A small knob at the left of a microscope's stage raises and lowers the condenser by 8 mm. This part connects the knob to the rack on the condenser's carrier.

Lengths are measured to the left from the middle of the rack.
- Rack: aluminium, module 0.4, straight teeth, 6 mm wide; pitch line 3.4 mm from the axis.
- Housing: a blind 8.0 mm hole, open to the left, with its floor 4 mm to the right of the datum. The part goes in first, then its bush.
- Bush: bore 5.0 mm, from 3.9 to 33.5 mm.
- Knob: plastic, bore 4.5 mm, from 34 to 46 mm. It must neither slip nor come off.
- A spring washer between bush and knob pulls outward with 25 N, for drag.
- Worst case: 0.2 N m on the knob at a stop.
- Greased; drips are possible.
- 5,000 a year.

One turned piece does the whole job: teeth at one end, a bearing in the middle and a knurl at the other end. I choose 303 stainless steel because it turns and hobs easily and tolerates drips.

The rack's distance gives 17 teeth and an outside diameter of 7.6 mm, which enters the 8 mm hole with 0.2 mm all round. The teeth are 7.3 mm long and cover the 6 mm rack on both sides. At 0.2 N m they carry 200 / 3.4 = 59 N, about 59 / (6 x 0.4 x 0.3) = 82 MPa. The 8 mm of travel takes 8 / 21.4 = 0.37 of a turn.

The toothed end is thicker than the shaft, so its shoulder rests on the bush's inner end. The washer pulls it there, which fixes the pinion lengthwise without a clip.

The shaft is 4.95 mm, with 0.05 mm of play in the bush. For the knob it steps down to a knurled 4.56 mm, which bites into the 4.5 mm bore. The step leaves room for the raised knurl to pass through the bush in assembly.

CAD program (CadQuery, mm):

```python
"""Condenser pinion."""

from math import acos, cos, degrees, pi, radians, sin, tan
import cadquery as cq

BACKLASH = 0.04
MODULE, TEETH = 0.4, 17
CONDENSER_SHAFT = [(4.95, 3.9), (4.95, 33.7), (4.56, 33.9), (4.56, 45.5), (4, 46)]
KNURL = (4.56, 37, 45.5)  # the raised knurl passes the bush


def polar(r, angle):
    return r * cos(radians(angle)), r * sin(radians(angle))


def toothed(z, width, turn=0):
    """An involute gear with a tooth at the angle turn."""
    pitch = MODULE * TEETH / 2
    base, tip, root = pitch * cos(radians(20)), pitch + MODULE, pitch - MODULE * 1.25
    at_base = pi / 2 / TEETH - BACKLASH / 2 / pitch + tan(radians(20)) - radians(20)
    low = max(base, root)

    def flank(r, side, k):
        roll = acos(min(base / r, 1))
        return polar(r, turn + 360 * k / TEETH + side * degrees(at_base - tan(roll) + roll))

    profile = cq.Workplane("XY", origin=(0, 0, z)).moveTo(*flank(root, 1, -1))
    for k in range(TEETH):
        profile = (
            profile.lineTo(*flank(root, -1, k))
            .lineTo(*flank(low, -1, k))
            .threePointArc(flank((low + tip) / 2, -1, k), flank(tip, -1, k))
            .lineTo(*flank(tip, 1, k))
            .threePointArc(flank((low + tip) / 2, 1, k), flank(low, 1, k))
            .lineTo(*flank(root, 1, k))
        )
    return profile.close().extrude(width)


turn = 180
z0, z1 = -3.4, 3.9
gear = toothed(z0, z1 - z0, turn)

points = [(d / 2, z) for d, z in CONDENSER_SHAFT]
shaft = (
    cq.Workplane("XZ")
    .polyline([(0, points[0][1]), *points, (0, points[-1][1])])
    .close()
    .revolve(360, (0, 0, 0), (0, 1, 0))
)

d, k0, k1 = KNURL
grooves = (
    cq.Workplane("XY", origin=(0, 0, k0 - 0.3))
    .polarArray(d / 2, 0, 360, min(round(pi * d), 120))
    .polygon(4, 0.6)
    .extrude(k1 - k0 + 0.6)
)

result = gear.union(shaft.cut(grooves))
```
